A servo's output gear needs a lower journal that also turns its angle sensor without loading it. The datum is the top face of a plastic bush, 1.54 mm in bore and 2.0 mm long, which must take any downward push. Below it, from -4.9 to -2.3 mm, is the sensor's rotor, with a 1.5 mm D-shaped bore, 1.13 mm across the flat. Above, a loose gear with a 1.53 mm bore runs from 1.7 to 5.2 mm, and the output gear starts at 5.3 mm with a 1.48 mm bore that ends at 9.8 mm, its top 2.4 mm D-shaped for a flat 1.15 mm across. Between 0.7 and 1.5 mm another wheel passes 1.1 mm from the axis. The bush reacts with up to 23 N sideways. Quantity: 50,000 a year, in damp air.

Bending sets the material. The bush's 23 N acts 6.3 mm below the output gear, which gives 145 N mm, or about 440 MPa in a 1.5 mm shaft. Stainless 420, hardened, carries that with ample margin, resists damp and wears well under the loose gear.

A collar takes the push. It is 2.5 mm across and 0.5 mm thick, and rests on the bush. Its top stays 0.2 mm below the passing wheel, which would otherwise strike it, since that wheel comes within 1.1 mm of the axis. Heading the collar in wire wastes far less steel than turning the whole shaft down from 2.5 mm. The journals, thrust faces and flats are ground after hardening.

The shaft is 14.4 mm long and bottoms in the output gear. Both ends have the same flat, 1.15 mm across and 2.6 mm long, on the same side. The lower one stops where the bush begins, so the bush runs on a full round.

The part in CadQuery (millimetres):

```python
"""Potentiometer shaft. Origin: the middle of the lower end."""

import cadquery as cq

SHAFT_D, SHAFT_L, SHAFT_Z = 1.5, 14.4, 11.7
SHAFT_FLAT, SHAFT_FLAT_L, SHAFT_CHAMFER = 1.15, 2.6, 0.15  # the same at both ends
COLLAR_D, COLLAR_T, COLLAR_Z = 2.5, 0.5, 16.3

shaft = (
    cq.Workplane("XY")
    .circle(SHAFT_D / 2)
    .extrude(SHAFT_L)
    .edges("%CIRCLE")
    .chamfer(SHAFT_CHAMFER)
)
collar = (
    cq.Workplane("XY", origin=(0, 0, COLLAR_Z - SHAFT_Z))
    .circle(COLLAR_D / 2)
    .extrude(COLLAR_T)
)
flats = (
    cq.Workplane("XY")
    .pushPoints([(SHAFT_FLAT - SHAFT_D / 2, 0, z) for z in (0, SHAFT_L)])
    .box(SHAFT_D, SHAFT_D, 2 * SHAFT_FLAT_L, centered=(False, True, True))
)

result = shaft.union(collar).cut(flats)
```
